Please design the fixed body of a vacuum pick-up nozzle, 36,000 a year. Heights in mm count from the holder's end face, plus upwards.

- Holder: bore 7.15, with sprung balls. It needs a 7.0 shank up to +7, a 5.5 groove floor from +3.4 to +4.9, and a 10 shoulder at 0. Changes are frequent.
- Plunger: a ground 3.17 stem, top at 0, slides up 3 on the axis. The fit must seal 80 kPa without a seal ring, with 0.03 play. Air leaves at the top.
- Dowel, 1.5 m6 x 8: crosses the axis at -2.4, fixed and airtight, ends below the surface.
- Acetal rack flange: moulded on from -5.5 to -11.4. It pulls down with 15 N and mustn't turn.
- Spring, 4.66 inside and 5.3 outside: pushes up at -11.9 with 1.5 N and needs centring.

Stay above -17. Expect flux and alcohol, but no oil.

The balls need a hard shank, while the dowel needs a hole that keeps its size. I turn the body from 440C stainless and harden only the shank. The collar stays soft, so its reamed 1.49 mm hole grips the dowel by about 0.015 mm. Countersinks lead the dowel in.

The guide is honed to 3.2 mm. A sleeve, 4.2 mm across and 3.6 mm long, extends it to -15.5, so 15.5 mm of stem is guided at rest. The sleeve also centres the spring. Above +3 the bore opens to a 3.8 mm port, which shortens the honing and leaves 0.85 mm of wall under the ball groove.

An undercut to 6.7 mm lets the holder land on the shoulder.

The flange sits on a 7 mm knurled seat with a ring groove, 6.2 mm across and 1.5 mm wide. There 15 N on 8.3 mm² gives 1.8 MPa. Below it, a plain 6.2 mm land gives the mould a face to shut on and the spring a steel shoulder.

CAD program (CadQuery, mm):

```python
"""Body. Origin on the step that bears against the holder."""

import cadquery as cq

SHANK_D, SHANK_H = 7, 7
HEAD_TOP_D, HEAD_CONE_H, SHANK_R = 5, 1.2, 0.25
GROOVE_D, GROOVE_FROM, GROOVE_TO, FLANK_H = 5.5, 3.4, 4.9, 0.4
RELIEF_D, RELIEF_H, RELIEF_R = 6.7, 0.6, 0.2  # undercut, so that the holder lands on the step
COLLAR_D, COLLAR_H = 10, 5.5
KNURL_D, KNURL_H = 7, 5.2  # seat of the flange, its straight knurl drawn plain
KEY_D, KEY_H = 6.2, 1.5  # ring groove in that seat, which the moulded flange fills
LAND_D, LAND_H = 6.2, 1.2  # plain end of that seat, below the knurl's roots, where the mould shuts off
SLEEVE_D, SLEEVE_H = 4.2, 3.6  # guide sleeve
BORE_D = 3.2  # honed guide, from the sleeve up to the port
PORT_D = 3.8
PORT_H, PORT_CONE_H = 4, 0.1  # the port ends in a drill's cone
EDGE, CORNER_R = 0.15, 0.25
PIN_SINK_D, PIN_DROP = 1.9, 2.4
PIN_HOLE_D = 1.49  # reamed to H6 for a press fit in the collar, which is left unhardened
SHOULDER = COLLAR_H + KNURL_H + LAND_H
BODY_DROP = SHOULDER + SLEEVE_H


def rim(part, d, z):
    """The circular edge of diameter d at height z."""
    circles = part.edges("%CIRCLE")
    return circles.filter(lambda e: abs(2 * e.radius() - d) + abs(e.arcCenter().z - z) < 0.001)


# Shank: undercut, pilot, ball groove and coned head
body = (
    cq.Workplane("XZ")
    .polyline(
        [
            (0, 0),
            (RELIEF_D / 2, 0),
            (RELIEF_D / 2, RELIEF_H / 2),
            (SHANK_D / 2, RELIEF_H),
            (SHANK_D / 2, GROOVE_FROM - FLANK_H),
            (GROOVE_D / 2, GROOVE_FROM),
            (GROOVE_D / 2, GROOVE_TO),
            (SHANK_D / 2, GROOVE_TO + FLANK_H),
            (SHANK_D / 2, SHANK_H - HEAD_CONE_H),
            (HEAD_TOP_D / 2, SHANK_H),
            (0, SHANK_H),
        ]
    )
    .close()
    .revolve(360, (0, 0), (0, 1))
)
for height in (GROOVE_FROM - FLANK_H, GROOVE_TO + FLANK_H, SHANK_H - HEAD_CONE_H):
    body = rim(body, SHANK_D, height).fillet(SHANK_R)

# Collar, flange seat, shut-off land and guide sleeve
for diameter, drop in (
    (COLLAR_D, COLLAR_H),
    (KNURL_D, COLLAR_H + KNURL_H),
    (LAND_D, SHOULDER),
    (SLEEVE_D, BODY_DROP),
):
    body = body.union(cq.Workplane("XY").circle(diameter / 2).extrude(-drop))
body = (
    rim(body, COLLAR_D, 0)
    .add(rim(body, LAND_D, -SHOULDER))
    .add(rim(body, SLEEVE_D, -BODY_DROP))
    .chamfer(EDGE)
)
body = rim(body, RELIEF_D, 0).fillet(RELIEF_R)
body = rim(body, KNURL_D, -COLLAR_H).add(rim(body, SLEEVE_D, -SHOULDER)).fillet(CORNER_R)

# Ring groove that locks the flange
body = body.cut(
    cq.Workplane("XY", origin=(0, 0, -COLLAR_H - KNURL_H / 2))
    .circle(KNURL_D / 2)
    .circle(KEY_D / 2)
    .extrude(KEY_H / 2, both=True)
)

# Vacuum port and guide bore
body = body.cut(
    cq.Workplane("XZ")
    .polyline(
        [
            (0, SHANK_H),
            (PORT_D / 2, SHANK_H),
            (PORT_D / 2, SHANK_H - PORT_H),
            (BORE_D / 2, SHANK_H - PORT_H - PORT_CONE_H),
            (BORE_D / 2, -BODY_DROP),
            (0, -BODY_DROP),
        ]
    )
    .close()
    .revolve(360, (0, 0), (0, 1))
)

# Pin hole, countersunk at both ends
for plane, x in (("ZY", -COLLAR_D / 2), ("YZ", COLLAR_D / 2)):
    body = body.copyWorkplane(cq.Workplane(plane, origin=(x, 0, -PIN_DROP))).cskHole(
        PIN_HOLE_D, PIN_SINK_D, 90, COLLAR_D / 2
    )

result = body
```
